- Trim strip inside a robot's arch. It hides a screw head and carries on the line of the trim above.
- Datum: the side wall's inner face; heights from the floor, widths from the strip's centreline, mm.
- The trim above is 70 wide, stands 9.5 off the wall, and ends at height 800.
- Fixing points for 4.2 mm screws on the centreline at heights 450 and 750, each with a spacer 8 long.
- Screw head to hide: 8 across, 3.5 high, at height 640.
- A shelf lies below at height 380; it and its base slide in from the front under the strip, and reach height 398.5 on the way. A rail ends 41 ahead of the centreline.
- Germicidal UV light falls on it every night, and it is wiped with disinfectant.
- 200 a year.

UV-C light makes most plastics brittle, so this strip is 1.52 mm aluminium, powder coated dark. It is laser-cut and bent into a shallow channel, which needs no tooling.

The channel is 70 mm wide and its face stands 9.5 mm off the wall, flush with the trim above. Behind the face that leaves 8 mm: the spacers fill it at the two screws, so tightening them can't dish the sheet, and the hidden screw head has 4.5 mm to spare.

The side flanges stop 0.3 mm short of the wall, so the spacers carry the clamping force and the coated edges don't scrape. The strip runs from 402 to 799.5 mm, which leaves a 0.5 mm seam at the top and 3.5 mm over the shelf's base as it slides in. Two 4.8 mm holes are the only other features.

CAD program (CadQuery, mm):

```python
"""Leg liner. x runs from the robot's middle, and the wall's inner face is at x = LINING_X (209.1); y = 0 is the strip's centreline, z = 0 the floor."""

import cadquery as cq

THIN, MEDIUM = 1.52, 1.9  # stock sheet
SEAM = 0.5
PASS = {2.9: 3.4, 3.5: 4, 4.2: 4.8}
HOOP_H = 15
HOOP_X = 218.5
LINING_X = HOOP_X - HOOP_H / 2 - MEDIUM
LEG_SCREW_Z = (450, 750)
LINER_W = 70
LINER_Z = 800
LEG_Z, LEG_SPACER = 402, 8
LINER_X = LINING_X - LEG_SPACER - THIN

depth = LINING_X - 0.3 - LINER_X
height = LINER_Z - SEAM - LEG_Z

# The channel's hollow, with the bends' inner radius
hollow = (
    cq.Workplane("XY", origin=(LINER_X + THIN, 0, LEG_Z))
    .box(depth - THIN, LINER_W - 2 * THIN, height, centered=(False, True, False))
    .edges("|Z and <X")
    .fillet(THIN)
)

# Screw holes through the web
holes = (
    cq.Workplane("YZ", origin=(LINER_X, 0, 0))
    .pushPoints([(0, z) for z in LEG_SCREW_Z])
    .circle(PASS[4.2] / 2)
    .extrude(THIN)
)

liner = (
    cq.Workplane("XY", origin=(LINER_X, 0, LEG_Z))
    .box(depth, LINER_W, height, centered=(False, True, False))
    .edges("|Z and <X")
    .fillet(2 * THIN)
    .cut(hollow)
    .cut(holes)
)

result = liner
```
